Design the bearing support for a suspension rocker under an indoor robot. The datum is the middle of the rocker's pin, whose axis runs across the robot.

- Above: the flat underside of a 4.76 mm steel plate, 15.24 mm over the axis. It may be drilled anywhere outside the rocker's opening, which is 44 mm wide and ends 22 mm behind the axis.
- The rocker is 40 mm wide, 42 mm over its two bush flanges. It comes from the front and passes up through the opening. Its rear face lies 16 mm behind the axis.
- It swings 12 degrees with its upper end going forward, and 9 with it going back. Below the axis its rear is rounded about the pin, at 16 mm.
- The pin is 12 mm and must be held on both sides of the rocker, in line.
- Load on the pin: 1,500 N in any direction across it.
- A castor sweeps behind: stay within 31 mm of the axis there. Stay at most 26 mm below it, for floor clearance.
- 800 a year.

A pin held on both sides calls for a fork. Two separate lugs would have to be lined up on the plate, so I make one block, 82 × 66 × 32 mm, milled from 6061-T6 bar in two clampings. Both 12 mm eyes are then drilled and reamed in one pass.

The slot is 42.3 mm wide, which leaves the bush flanges 0.3 mm of play. It is open to the front and closed behind by a 7 mm web, whose inner face lies 22 mm behind the axis. The rocker's rear face clears it by about 3 mm at full swing, and its corners clear the slot's 5 mm radii by about 0.8 mm.

Each arm is 19.85 mm wide. Half the load on an eye gives 750 / (19.85 × 12) = 3.1 N/mm². Under the eye 10.8 mm of metal remain.

Four blind M6 threads, 64 × 48 mm apart, take screws from above the plate. They stand clear of the eyes, so the pin can be changed with the block in place.

The model, in build123d:

```python
"""Pivot block. A fork under the bottom plate; both eyes are reamed in one pass.

The origin is the middle of the block's top, which lies on the plate's underside. The front is -y; the pin's axis lies at y = 4, z = -15.24.
The constants for plate, pin, block y and the gap's end are places on the robot, with z counted from the floor.
"""

from build123d import *

SKIRT_Z = 76
PLATE_T = 4.76
PLATE_Z = SKIRT_Z - PLATE_T
PIVOT = (134, 56)
PIVOT_D = 12
PIVOT_BLOCK, PIVOT_BLOCK_Y, PIVOT_GAP, PIVOT_HOLES = (82, 66, 32), PIVOT[0] - 4, (42.3, PIVOT[0] + 22), (64, 48)  # the gap: its width, and the y of its end
CAP_THREAD = 14
UP = (0, 0, 1)


def at(point, way=UP):
    return Location(Plane(point, z_dir=way))


def grid(size, centre=(0, 0)):
    return [(centre[0] + i * size[0] / 2, centre[1] + j * size[1] / 2) for i in (-1, 1) for j in (-1, 1)]


FLIP = Rot(180, 0, 0)


def rounded(points):
    """A flat outline through (x, y) or (x, y, corner radius)."""
    face = Face(Wire.make_polygon([(p[0], p[1], 0) for p in points]))
    for p in points:
        if len(p) > 2 and p[2]:
            face = face.fillet_2d(p[2], [face.vertices().sort_by_distance((p[0], p[1], 0))[0]])
    return face if face.normal_at().Z > 0 else -face


def both_sides(half):
    """The points of a symmetric outline, from those of its +x half."""
    return [*half, *[(-p[0], *p[1:]) for p in reversed(half)]]


def bores(places, d, reach):
    """Holes along the z of each place, reaching so far to both sides."""
    return [p * Solid.make_cylinder(d / 2, 2 * reach, Plane.XY.offset(-reach)) for p in places]


def turned(points, axis=Axis.Z):
    """A ring or shaft through (radius, z) about z, or through (x, radius) about x."""
    return Solid.revolve((Plane.XZ if axis == Axis.Z else Plane.XY) * rounded(points), 360, axis)


LEAD_IN = 0.5


def blind_threads(places):
    """M6, along the z of each place."""
    return [p * turned([(0, 0), (3, 0), (3, CAP_THREAD), (2.5, CAP_THREAD), (2.5, CAP_THREAD + 4), (0, CAP_THREAD + 5)]) for p in places]


def pivot_block_outline():
    x, y, gap = PIVOT_BLOCK[0] / 2, PIVOT_BLOCK[1] / 2, PIVOT_GAP[0] / 2
    return rounded(both_sides([(gap, PIVOT_GAP[1] - PIVOT_BLOCK_Y, 5), (gap, -y, 2), (x, -y, 4), (x, y, 4)]))


with BuildPart() as block:
    with BuildSketch():
        add(pivot_block_outline())
    extrude(amount=-PIVOT_BLOCK[2])
    add(bores([at((0, PIVOT[0] - PIVOT_BLOCK_Y, PIVOT[1] - PLATE_Z), (1, 0, 0))], PIVOT_D, PIVOT_BLOCK[0]), mode=Mode.SUBTRACT)
    chamfer(block.edges().filter_by(lambda e: e.is_closed).sort_by(Axis.X)[-1], LEAD_IN)
    add(blind_threads([Pos(*p) * FLIP for p in grid(PIVOT_HOLES)]), mode=Mode.SUBTRACT)

result = block.part
```
